Holds an upright pen of 8 to 13 mm diameter in a drawing machine, and lets the user change it with one hand. It is screwed to two M3 posts, 18 mm apart one above the other, and may reach 25 mm below their midpoint. The pen must stand parallel to the posts' plane whatever its diameter. It is pressed home by a bought M3 thumb screw, 16 mm long under its collar, which runs in a bought steel bush with a 5.5 mm shank. Finger-tight means 0.15 N m, or about 240 N at the tip. The bush mustn't turn with the screw. We need 1,000 a year.

Two V seats, at the top and bottom of a 42 mm channel, hold any round pen upright. Each notch is 5.2 mm deep and 18.8 mm wide at its mouth.

The screw needs a support in front of the pen. An arm bent round one side only, a bow 12 mm wide, leaves the other side open for thinner pens. The price is bending: 240 N on a lever of 13.25 mm is 3.2 N m, and in a 12 x 2.5 mm section that makes about 260 MPa with the direct pull. S355 yields at 355 MPa, so it springs back; common sheet aluminium would stay bent.

All of it is one laser-cut blank of 2.5 mm. Bends have an inner radius of 2.5 mm, and relief slots free the bow from the seats. The bush's shank is spread into a hexagonal eye, 5.6 mm across flats, so it can't turn. The steel is painted against rust.

The model, in build123d:

```python
"""Pen clamp. Two V seats, and a bow that carries the thumb screw; its back lies on z = 0, y is up, and the origin is midway between the posts."""

import math
from build123d import *

CLEAR = {2: 2.2, 3: 3.4, 4: 4.5, 5: 5.5}
SLIDER_SCREWS = 18
CLAMP_W, CLAMP_H, CLAMP_T, VEE_OUT, VEE_DEEP, VEE_LAND = 20, 42, 2.5, 13, 5.3, 0.6
BOW_W, BOW_X, BOW_OUT = 12, 14.5, 27  # 0.15 N m on the thumb screw is 240 N: 260 MPa in the bow, which yields at 355 and opens by 0.4
CLAMP_R, VEE_R, BOW_RELIEF = CLAMP_T, 1, CLAMP_T  # inner radius of the bends
CLAMP_HOLE_AT, CLAMP_HOLE_D = (4.5, -3.5), 2
EYE_AF = 5.6  # the bush's shank is spread into the corners of this hexagon, and can't turn
DOWN = (Align.CENTER, Align.CENTER, Align.MAX)


def walk(start, heading, steps):
    """The legs (run, x, y, heading, length, curvature) of a line. A step is a length, or (radius, degrees to the left)."""
    legs, run, (x, y), way = [], 0, start, math.radians(heading)
    for step in steps:
        length, curve = (step[0] * abs(math.radians(step[1])), math.copysign(1 / step[0], step[1])) if isinstance(step, tuple) else (step, 0)
        legs.append((run, x, y, way, length, curve))
        run += length
        x, y, way = pose(legs[-1:], run)
    return legs


def pose(legs, s):
    """Point and heading at the run s."""
    run, x, y, way, _, curve = next((leg for leg in legs if s <= leg[0] + leg[4]), legs[-1])
    half = curve * (s - run) / 2
    chord = 2 * math.sin(half) / curve if curve else s - run
    return x + chord * math.cos(way + half), y + chord * math.sin(way + half), way + 2 * half


def spot(legs, s, left=0.0):
    x, y, way = pose(legs, s)
    return x - left * math.sin(way), y + left * math.cos(way)


def length_of(legs):
    return legs[-1][0] + legs[-1][4]


def beside(legs, left):
    """Edges that run beside the line."""
    three = [([spot(legs, run + length * f, left) for f in (0, 0.5, 1)], curve) for run, _, _, _, length, curve in legs]
    return [Edge.make_three_point_arc(*p) if curve else Edge.make_line(p[0], p[2]) for p, curve in three]


def band(legs, t):
    """The face of thickness t about the line."""
    ends = [Edge.make_line(spot(legs, s, t / 2), spot(legs, s, -t / 2)) for s in (0, length_of(legs))]
    face = Face(Wire(beside(legs, t / 2) + beside(legs, -t / 2) + ends))
    return face if face.normal_at().Z > 0 else -face


def channel(width, lip, t, radius=None):
    """A U of bent sheet that opens to +y, its floor's inside on y = 0; the inner radius is t, unless given."""
    outer = (radius or t) + t
    bend = (outer - t / 2, 90)
    return band(walk((-(width - t) / 2, lip - t), -90, [lip - outer, bend, width - 2 * outer, bend, lip - outer]), t)


CLAMP_BEND = CLAMP_R + CLAMP_T
BOW_FLATS = (BOW_X - CLAMP_BEND, BOW_OUT - 2 * CLAMP_BEND, BOW_X - CLAMP_BEND)  # from the middle, the side, back to the screw


def vee():
    """The notch of a seat, its mouth on y = 0."""
    with BuildSketch() as notch:
        Polygon((0, -VEE_DEEP), (CLAMP_W / 2 - VEE_LAND, 0), (VEE_LAND - CLAMP_W / 2, 0), align=None)
        fillet(notch.vertices().sort_by(Axis.Y)[0], VEE_R)
    return notch.sketch


def clamp_cut_outs():
    with BuildSketch() as cuts:
        with Locations((CLAMP_W / 2, 0)), GridLocations(0, BOW_W + BOW_RELIEF, 1, 2):
            SlotCenterToCenter(CLAMP_W - 2 * BOW_FLATS[0], BOW_RELIEF)
        with GridLocations(0, SLIDER_SCREWS, 1, 2):
            Circle(CLEAR[3] / 2)
        with Locations(CLAMP_HOLE_AT):
            Circle(CLAMP_HOLE_D / 2)
    return cuts.sketch


def clamp_eye():
    with BuildSketch() as eye:
        RegularPolygon(EYE_AF / 2, 6, major_radius=False, rotation=30)
    return eye.sketch


bend = (CLAMP_R + CLAMP_T / 2, 90)
with BuildPart() as clamp:
    with BuildSketch(Plane.YZ), Locations((0, CLAMP_T)):
        add(channel(CLAMP_H, VEE_OUT, CLAMP_T, CLAMP_R))
    extrude(amount=CLAMP_W / 2, both=True)
    with BuildSketch(Plane.XZ), Locations((0, VEE_OUT)):
        add(vee())
    extrude(amount=CLAMP_H, both=True, mode=Mode.SUBTRACT)
    with BuildSketch(Plane.XZ):
        add(band(walk((0, CLAMP_T / 2), 0, [BOW_FLATS[0], bend, BOW_FLATS[1], bend, BOW_FLATS[2]]), CLAMP_T))
    extrude(amount=BOW_W / 2, both=True)
    with Locations((0, 0, BOW_OUT)):
        Cylinder(BOW_W / 2, CLAMP_T, align=DOWN)
    extrude(Pos(0, 0, BOW_OUT) * clamp_eye(), -CLAMP_T, mode=Mode.SUBTRACT)
    extrude(clamp_cut_outs(), CLAMP_BEND, mode=Mode.SUBTRACT)

result = clamp.part
```
